The head of a pool cleaner swivels endlessly on its suction pipe. This piece is the upper bearing between the two. Heights count from the top face of the head's neck.

- The pipe's journal is 40 mm in diameter and smooth.
- The neck's bore is 45.6 mm at the top and widens very slightly downward. The neck is 13 mm deep, and about 49 mm across at its top.
- A retaining ring on the pipe, 46 mm across, has its underside at +2.3 mm and must not rub on the neck.
- A hand pushing the top of the head aside loads the bearing with up to 130 N.
- It runs in chlorinated pool water with fine grit, without grease.
- It goes in from above, by hand. We need 50,000 a year.

Slow turning under water with no grease points to acetal, which slides well and hardly swells. I leave 0.25 mm a side at the journal and the same in the neck, both at the top; the draft opens them to about 0.4 and 0.5 mm at the lower end. The sleeve can then turn on either face, and fine grit washes through. At 130 N over 40 by 13 mm the mean pressure is only 0.25 MPa. The draft makes the sleeve bear near its top, but even on 3 mm of length the pressure is 1.1 MPa, which acetal carries easily, so the neck's full depth is ample.

A flange 48 mm across and 2 mm thick rests on the neck. It stops the sleeve from dropping through and keeps the retaining ring off the neck, with 0.3 mm to spare. The lower edge is chamfered outside to find the bore, and flared inside. Injection moulding forms the whole sleeve in one mould half under a flat plate. The gate sits on the flange's rim, away from the running bore.

The model, in FreeCAD:

```python
"""Bushing. z runs up the pipe's axis; the top face of the neck, from which the brief counts heights, lies at z = 199."""

import FreeCAD as App
import Part
from FreeCAD import Vector

play = 0.25  # a side, at the journal and in the neck, at their top
collar_s = 186
neck_s = 199
neck_bore_r = 22.8
journal_r = 20
bushing_flange_r = 24
bushing_flange_t = 2


def outline(points):
    """A polygon on the XZ plane."""
    corners = [Vector(x, 0, z) for x, z in points]
    return Part.Face(Part.makePolygon(corners + corners[:1]))


bore, seat, top = journal_r + play, neck_bore_r - play, neck_s + bushing_flange_t
bushing = outline([(bore + 0.7, collar_s), (seat - 0.7, collar_s), (seat - 0.15, collar_s + 0.6), (seat, neck_s),
                   (bushing_flange_r, neck_s), (bushing_flange_r, top), (bore, top), (bore + 0.18, collar_s + 0.6)]
                  ).revolve(Vector(0, 0, 0), Vector(0, 0, 1), 360)

result = bushing
Part.show(result)
```
